Six capped sample tubes stand in an aluminium centrifuge rotor that turns at 11,000 rpm, and this cover must centre itself on the rotor and seal it over the caps. Heights are from the rotor's rim, 146 mm across outside with a 138 mm bore and a ledge 7.5 mm down: the caps reach 7.5 mm up and as far out as 63.2 mm from the axis, the surrounding burst guard ends 20 mm up, a 132 x 2.5 mm O-ring seals in the bore, and a hand knob bears on the cover 13.5 mm up with a 15 mm stem, a 15 x 1.5 mm O-ring under its head and a retaining clip 3.2 mm below its face. The knob presses with about 560 N, the cover is autoclaved at 121 °C together with the rotor, and the yearly need is 1,500.

What matters most is a close fit in the rotor that survives the autoclave. A cover of aluminium grows with the rotor, about 138 x 23e-6 x 100 = 0.3 mm when heated by 100 °C. One of unfilled plastic would grow at least twice as much and jam. I turn it from 6061-T6 and anodise it.

The spigot is 137.92 mm across, which leaves 0.04 mm at each side, and it stops 0.5 mm above the ledge. Its groove leaves the 2.5 mm cord 2.05 mm of room, a squeeze of 18%.

The dome is 3 mm thick on top, with its ceiling 10.5 mm above the rim, 3 mm clear of the caps. Its top lies 6.5 mm below the guard's edge. A thin ring as wide as the flange would see 2,700 x 1,152² x 0.073² = 19 MPa, far below yield.

The middle hole is 15.6 mm, with a 19 x 1.2 mm recess that squeezes the knob's O-ring by 0.3 mm. The clip then has 0.2 mm of play, so the knob can still turn while it carries the cover.

The model, in CadQuery:

```python
"""Rotor lid. A dome over the caps; its spigot centres it in the rotor's rim and carries the O-ring."""

import cadquery as cq

RIM_R = 73
WELL_R = 69
COVER_H, COVER_T, SPIGOT_H, SPIGOT_R, COVER_HOLE = 13.5, 3, 7, WELL_R - 0.04, 15.6
COVER_INSIDE = [(60, COVER_H - COVER_T), (65, 1), (65, -SPIGOT_H)]
COVER_OUTSIDE = [(RIM_R, 2), (RIM_R - 0.5, 2.5), (68, 2.5), (62, COVER_H)]
SEAL_GROOVE = (2 * WELL_R - 4.1, -5.7, 3.3)
KNOB_SEAT_D = 19
KNOB_SEAT_H = 1.2


def turned(*points):
    """Body of revolution about z from (radius, z) corners."""
    return cq.Workplane("XZ").polyline(points).close().revolve(360, (0, 0), (0, 1))


def ring(outer, inner, height):
    return cq.Workplane("XY").circle(outer / 2).circle(inner / 2).extrude(height)


groove_d, groove_z, groove_w = SEAL_GROOVE
lid = (
    turned(
        (0, COVER_H - COVER_T),
        *COVER_INSIDE,
        (SPIGOT_R - 0.5, -SPIGOT_H),
        (SPIGOT_R, 0.5 - SPIGOT_H),
        (SPIGOT_R, 0),
        (RIM_R, 0),
        *COVER_OUTSIDE,
        (0, COVER_H),
    )
    .cut(ring(2 * RIM_R, groove_d, groove_w).translate((0, 0, groove_z)))
    .faces(">Z")
    .workplane(origin=(0, 0, COVER_H))
    .cboreHole(COVER_HOLE, KNOB_SEAT_D, KNOB_SEAT_H)
)

result = lid
```
